In the ratchet of a caulking gun a pawl swings in a steel fork, and this pin joins them for good. The fork measures 17.6 mm over its two cheeks, each 1.2 mm thick, whose holes can be cut to suit. It moves between fixed walls only 18.4 mm apart. The pawl has two ears of 1.5 mm with 4.7 mm holes, 14.6 mm over their outsides, and must stay free to turn after the pin is set. It pushes with up to 980 N, half on each ear. 200,000 pins a year are set at the bench, and they work in damp and dust.

With 0.4 mm between fork and wall, an ordinary rivet head has no room, so both ends lie flush in 90° countersinks. The pin is cold headed from C10C steel and zinc plated. Its 4.5 mm shank fits the pawl with 0.2 mm of play.

Setting a plain rivet would pull the cheeks onto the pawl. Here the shank steps down to a 3.2 mm tail at the inner face of one cheek. The cheek is clinched between that shoulder and the flared tail, and the fork keeps its width. The tail's end is hollowed, so that it flares with little force.

In shear each cheek's 490 N gives 31 MPa in the shank and 61 MPa in the tail. Bending between ear and cheek, at a lever of 1.65 mm, adds about 90 MPa in the shank and as much in the tail, at its shoulder. The set pin is 17.6 mm long, exactly the fork's width.

The part in CadQuery (millimetres):

```python
"""Pawl rivet. As set: the head lies flush at z = 0, and the hollow tail is flared into its countersink."""

import cadquery as cq

TRIGGER_T = 1.2
TRIGGER_W = 17.6
PIN_D, PLAY = 4.5, 0.2  # of a pin in a punched hole, before the coat
SMALL_RIVET = (PIN_D, 3.2, 7, 1.3, 5.6)
RIVET_WALL = 0.5
PAWL_RIVET, SINK = SMALL_RIVET[:2], 0.6  # countersunk at both ends, to pass between the fixed walls
FLARE = SINK + PLAY / 4
PAWL_STEM = [(PIN_D / 2 + FLARE, 0), (PIN_D / 2, -FLARE), (PIN_D / 2, TRIGGER_T - TRIGGER_W)]

tail, (_, shoulder) = PAWL_RIVET[1] / 2, PAWL_STEM[-1]
pin = (
    cq.Workplane("XZ")
    .polyline([
        (0, 0),
        *PAWL_STEM,
        (tail, shoulder),
        (tail, FLARE - TRIGGER_W),
        (tail + FLARE, -TRIGGER_W),
        (tail - RIVET_WALL / 2, -TRIGGER_W),
        (0, FLARE - TRIGGER_W),
    ])
    .close()
    .revolve(360, (0, 0, 0), (0, 1, 0))
)

result = pin
```
